- Landing leg of a spraying drone, leaning 19.5 degrees from vertical with its foot outward. Distances run up the leg's axis from the skid's axis.
- Foot: round seat of 20.1 mm, floor at 12.5 mm; M4 bolt across at 30 mm, in the plane of the lean.
- Tank support: a collar of 20.1 mm bore; its M5 bolt crosses the axis at 218.5 mm and lies level, in the plane of the lean.
- Top: seat of 20.1 mm from 341.4 mm to its floor at 381.4; M4 bolt at 353.4 mm, square to the plane of the lean.
- Load: 92.5 N sideways at the skid, inward or outward, in a drifting landing, with 97 N upward. Don't count on the tank's help.
- Wet with pesticide; washed daily.
- 2,400 a year.

Three round seats ask for a 20 mm tube, so wall and alloy are what I choose. The load bends the leg most at the upper seat's mouth, 322 mm above the skid and 114 mm inboard of it: at worst 92.5 x 0.322 + 97 x 0.114 = 41 N m. A 1.5 mm wall has 375 mm3 of section modulus, which gives 109 MPa.

The tank's bolt hole is the other place to check, because it cuts the most stressed fibres. There the moment is 26 N m on about 246 mm3, or 106 MPa. 6061-T6 yields at about 275 MPa, so it takes both.

The tube is sawn square to 369 mm, so that it reaches both floors. A jig drills 4.5 mm holes for the M4 bolts and 5.5 mm for the M5. The M5 hole runs 19.5 degrees off square, which keeps its bolt level. Black anodising protects the tube.

CAD program (CadQuery, mm):

```python
"""Leg."""

import math
import cadquery as cq

ARM_Z = 423  # arm axes above the floor
CLEAR = {3: 3.4, 4: 4.5, 5: 5.5}
LOWER_T = 4
CLAMP_H = 23.5
LOWER_Z = ARM_Z - CLAMP_H - LOWER_T
LEG_D = 20
LEG_WALL = 1.5
LEG_SPLAY = 19.5
PAD_D = 38
SKID_Z = PAD_D / 2
LEG_REACH = (LOWER_Z - SKID_Z) / math.cos(math.radians(LEG_SPLAY))  # skid axis to lower plate, along the leg
SOCKET_HEAD_H = 18
SOCKET_BOLT_Z = -46
TEE_FLOOR = 12.5
TEE_BOLT_Z = 30
MOUNT_Z = 225
MOUNT_ALONG = (MOUNT_Z - SKID_Z) / math.cos(math.radians(LEG_SPLAY))


def hole(plane, d):
    """A cutter for a hole right through the leg, centred on the plane's origin."""
    return cq.Workplane(plane).circle(d / 2).extrude(LEG_D, both=True)


# the frame's x axis, seen from a leg
LEVEL = (math.cos(math.radians(LEG_SPLAY)), 0, -math.sin(math.radians(LEG_SPLAY)))

leg = (
    cq.Workplane("XY", origin=(0, 0, TEE_FLOOR))
    .circle(LEG_D / 2)
    .circle(LEG_D / 2 - LEG_WALL)
    .extrude(LEG_REACH - SOCKET_HEAD_H - TEE_FLOOR)
    .cut(hole(cq.Plane.named("YZ", (0, 0, TEE_BOLT_Z)), CLEAR[4]))
    .cut(hole(cq.Plane((0, 0, MOUNT_ALONG), (0, 1, 0), LEVEL), CLEAR[5]))
    .cut(hole(cq.Plane.named("XZ", (0, 0, LEG_REACH + SOCKET_BOLT_Z)), CLEAR[4]))
)

result = leg
```
